The last gear of a robot vacuum's wheel drive turns the axle itself, and must never slip on it. Datum: the gear's inboard face, positive outboard; mm.

- Axle: steel, 5.95 diameter, with a knurled collar of 6.5 diameter from 0.5 to 6.5, tapered for 0.4 at each end.
- Driving pinion: acetal, 13 teeth, module 0.8, shift +0.3, pressure angle 20°, centre distance 16.8, covering 0 to 7.7.
- A 12 mm steel thrust washer bears on the inboard face.
- Case walls and bosses 12.6 or more from the axis.
- Torque: 0.4 N m for about a second at a sill; 0.98 N m if the wheel jams, until the supply cuts off.
- Lightly greased; 600,000 a year.

Pressing a plastic gear on a shaft leaves it stressed, and it loosens as the plastic creeps. This one is injection moulded round the finished axle instead, and fills the knurl. Over the collar's full-diameter 5.2 mm, 0.4 N m is 123 N on 106 mm², or 1.2 MPa of shear. A jammed wheel's 0.98 N m makes that 302 N and 2.8 MPa, still small beside the 50 MPa or so that glass-filled nylon stands in shear. The collar lies wholly inside the gear, so plastic also holds it endways.

Glass-filled nylon keeps its grip on the steel and its tooth strength at the slowest, hardest-loaded mesh, and it differs from the acetal pinion. The centre distance gives 42 - 13 = 29 teeth. Their shift of -0.3 matches the pinion's, and the tips stay at 12.2 mm radius, clear of the wall.

The wheel is 7 mm wide, which spreads the tooth load of 34 N at a sill and 84 N in a jam. It is cored from both sides to a 1.8 mm web, while an 11 mm hub leaves 2.25 mm of plastic round the collar and a flat face for the washer.

The part in build123d (millimetres):

```python
"""Output gear."""

import math
from functools import cache
from build123d import *

WALL = 1.8


def step(start, length, angle):
    return start[0] + length * math.cos(math.radians(angle)), start[1] + length * math.sin(math.radians(angle))


STAGES = [(0.5, 12, 48, 0.3, 4, -8), (0.6, 19, 45, 0, 3.6, -43), (0.8, 13, 31, 0.3, 4.8, 3), (0.8, 13, 29, 0.3, 7, -62)]
PRESSURE_ANGLE, THINNING = 20, 0.1  # each tooth is thinned by this share of the module
GEAR_WEB = 1.8
SHIM_T = 0.5
FLOOR_Z = -12.5
ROOM_Z = FLOOR_Z + WALL
HUB_Z = -16.7
HUB_FACE_Z = -25
JOURNAL_D, GEAR_SEAT_D, GEAR_HUB_D, AXLE_TOP = 5.95, 6.5, 11, 7.3
SQUARE_CORNERS = 5.8
AXLE_END = HUB_FACE_Z + 0.1  # the axle's inboard end, 0.1 inside the face of the road wheel's hub
OUTPUT_Z = ROOM_Z + SHIM_T
GEAR_SEAT_Z = (OUTPUT_Z + 0.5, OUTPUT_Z + STAGES[3][4] - 0.5)
CUT = Mode.SUBTRACT


def polygon(points, inset=0):
    with BuildSketch() as sketch:
        Polygon(*points, align=None)
        if inset:
            offset(amount=-inset, kind=Kind.INTERSECTION)
    return sketch.sketch


def turned(profile, mode=Mode.ADD):
    """Revolves a profile of (radius, z) about z."""
    return revolve(Plane.XZ * polygon(profile), Axis.Z, mode=mode)


def root_radius(module, teeth, shift):
    return module * (teeth / 2 - 1.25 + shift)


def tip_radius(module, teeth, shift):
    return module * (teeth / 2 + 1 + shift)


def toothed(module, teeth, shift):
    """An involute gear's outline, with a tooth on +x."""
    angle = math.radians(PRESSURE_ANGLE)
    base, root, tip = module * teeth / 2 * math.cos(angle), root_radius(module, teeth, shift), tip_radius(module, teeth, shift)
    start = max(base, root)

    def half(radius):
        roll = math.acos(base / max(radius, base))
        return math.degrees((math.pi / 2 + 2 * shift * math.tan(angle) - THINNING) / teeth + math.tan(angle) - angle - math.tan(roll) + roll)

    def flank(side, radius, turn=0):
        return step((0, 0), radius, turn + side * half(radius))

    with BuildLine() as tooth:
        for side in (-1, 1):
            ThreePointArc(*[flank(side, r) for r in (start, (start + tip) / 2, tip)])
            if start > root:
                Line(flank(side, root), flank(side, start))
        Line(flank(-1, tip), flank(1, tip))
        Line(flank(1, root), flank(-1, root, 360 / teeth))
    with BuildSketch() as sketch:
        make_face([edge.rotate(Axis.Z, 360 * k / teeth) for k in range(teeth) for edge in tooth.edges()])
    return sketch.sketch


def wheel_of(stage, hub_r):
    """A stage's wheel from z = 0 up, cored out to a web on both sides."""
    module, _, teeth, shift, width, _ = stage
    rim_r, deep = root_radius(module, teeth, -shift) - 2.7 * module, (width - GEAR_WEB) / 2
    extrude(toothed(module, teeth, -shift), width)
    for face, floor in ((0, deep), (width, width - deep)):
        turned([(hub_r, face), (rim_r, face), (rim_r - 0.15, floor), (hub_r + 0.15, floor)], CUT)


@cache
def make_output_gear():
    with BuildPart() as gear:
        wheel_of(STAGES[3], GEAR_HUB_D / 2)
        revolve(Pos(0, 0, -OUTPUT_Z) * (Plane.XZ * polygon(axle_profile())), Axis.Z, mode=CUT)  # moulded round the axle's knurled collar
    return gear.part


def axle_profile(stock=0):
    """Radius and z: corners of the square, journal, knurled collar inside the output gear, journal."""
    corner, journal, seat = SQUARE_CORNERS / 2, JOURNAL_D / 2 + stock, GEAR_SEAT_D / 2
    low, high = GEAR_SEAT_Z
    return [(0, AXLE_END), (corner - 0.4, AXLE_END), (corner, AXLE_END + 0.5), (corner, HUB_Z), (journal, HUB_Z),
            (journal, low), (seat, low + 0.4), (seat, high - 0.4), (journal, high),
            (journal, AXLE_TOP - 0.5), (JOURNAL_D / 2 - 0.3, AXLE_TOP), (0, AXLE_TOP)]


result = make_output_gear()
```
